A brush hood 1,150 mm long is made in three sections, held only at its far ends. At each of the two seams something must join neighbouring sections from beneath.

The hood is a ridged roof of 1.52 mm sheet; both slopes fall at 32°. Each section has M5 clearance holes 35 mm from the seam, 22 and 45 mm down each slope from the ridge, measured on the outer face. M5 × 8 screws on 1 mm washers go in from above, and nobody can hold a nut below.

Under it turns a brush 130 mm across. Its axis lies 88.5 mm below the ridge and 5 mm toward the front. Nothing solid may touch the bristles.

Hood and spray pipe weigh up to 20 N, which bends each seam with 2.6 N m. Spray water runs over everything. 600 a year.

The joint has to carry bending across a seam in very little height. A strip of 3.04 mm 5052, laser cut and bent once to the roof's angle, lies flat under both slopes. It is 96 mm long, and its legs reach 55 mm down from the ridge, 20 mm past the last holes, to be stiff across the seam.

Since no one can hold a nut, the eight holes are 6.4 mm wide for press-in M5 nuts. The strip is twice as thick as the hood, so it grips them well.

On one side of the seam the two rows differ in height by 13 × sin 32° = 6.9 mm. The 2.6 N m then pulls each screw with about 189 N, which clamping friction holds.

The front slope is the tight one. Under hood and strip, 2.8 mm remain to the bristle tips. The screws reach 8 − 1 − 1.52 − 3.04 = 2.4 mm below the strip, past the 2 mm nuts. With the lower holes 45 mm down the slope, they would leave only about 0.5 mm. A bend 1° too sharp takes 0.4 mm of that and a brush 1 mm oversize another 0.5 mm, so the bristles could touch the screws. The strip therefore has its lower holes 35 mm down the slope. That leaves 1.9 mm under nuts and screws, and still 1 mm with both errors. The hood's designer is asked to move the lower holes at both seams, on both slopes of all three sections, from 45 to 35 mm too; without that the strip doesn't fit. 5052 itself resists the wet.

CAD program (CadQuery, mm):

```python
"""Hood splice."""

import math
import cadquery as cq

THIN = 1.52
HEAVY = 3.04
HEAVY_BEND = 4  # the strip's inside bend radius
CLINCH = {4: (5.4, 7.9, 2), 5: (6.4, 8.7, 2), 6: (8.7, 11, 4)}  # shank, body, height
ROOF = 32
SPLICE_L, SPLICE_LEG, SPLICE_X, SPLICE_DOWN = 96, 55, 35, (22, 35)  # further down, the screws come too near the bristles


def polar(r, angle):
    return r * math.cos(math.radians(angle)), r * math.sin(math.radians(angle))


def on_roof(down, depth=0):
    """A place (y, z) under the hood's outer face, so far down the rear slope (the front one if negative)."""
    along, drop = polar(abs(down), ROOF)
    up, out = polar(depth, ROOF)
    return math.copysign(1, down) * (along - out), -drop - up


def roof(x0, x1, leg, t, r, depth=0):
    """A sheet bent over the ridge, depth under the hood's outer face."""
    start = (depth + r + t) * math.tan(math.radians(ROOF))
    centre = -(depth + r + t) / math.cos(math.radians(ROOF))
    return (
        cq.Workplane("YZ", origin=(x0, 0, 0))
        .moveTo(*on_roof(-leg, depth))
        .lineTo(*on_roof(-start, depth))
        .threePointArc((0, centre + r + t), on_roof(start, depth))
        .lineTo(*on_roof(leg, depth))
        .lineTo(*on_roof(leg, depth + t))
        .lineTo(*on_roof(start, depth + t))
        .threePointArc((0, centre + r), on_roof(-start, depth + t))
        .lineTo(*on_roof(-leg, depth + t))
        .close()
        .extrude(x1 - x0)
    )


def roof_screws(xs, downs, d, depth):
    """Cutters for the screw holes in both slopes, about the hood's outer face."""
    cutters = cq.Workplane("XY")
    for s in (-1, 1):
        cutters = cutters.add(
            cq.Workplane("XY")
            .transformed(rotate=(-s * ROOF, 0, 0))
            .pushPoints([(x, s * down) for x in xs for down in downs])
            .circle(d / 2)
            .extrude(depth / 2, both=True)
        )
    return cutters.combine()


splice = roof(-SPLICE_L / 2, SPLICE_L / 2, SPLICE_LEG, HEAVY, HEAVY_BEND, THIN)
splice = splice.cut(roof_screws([-SPLICE_X, SPLICE_X], SPLICE_DOWN, CLINCH[5][0], 14))

result = splice
```
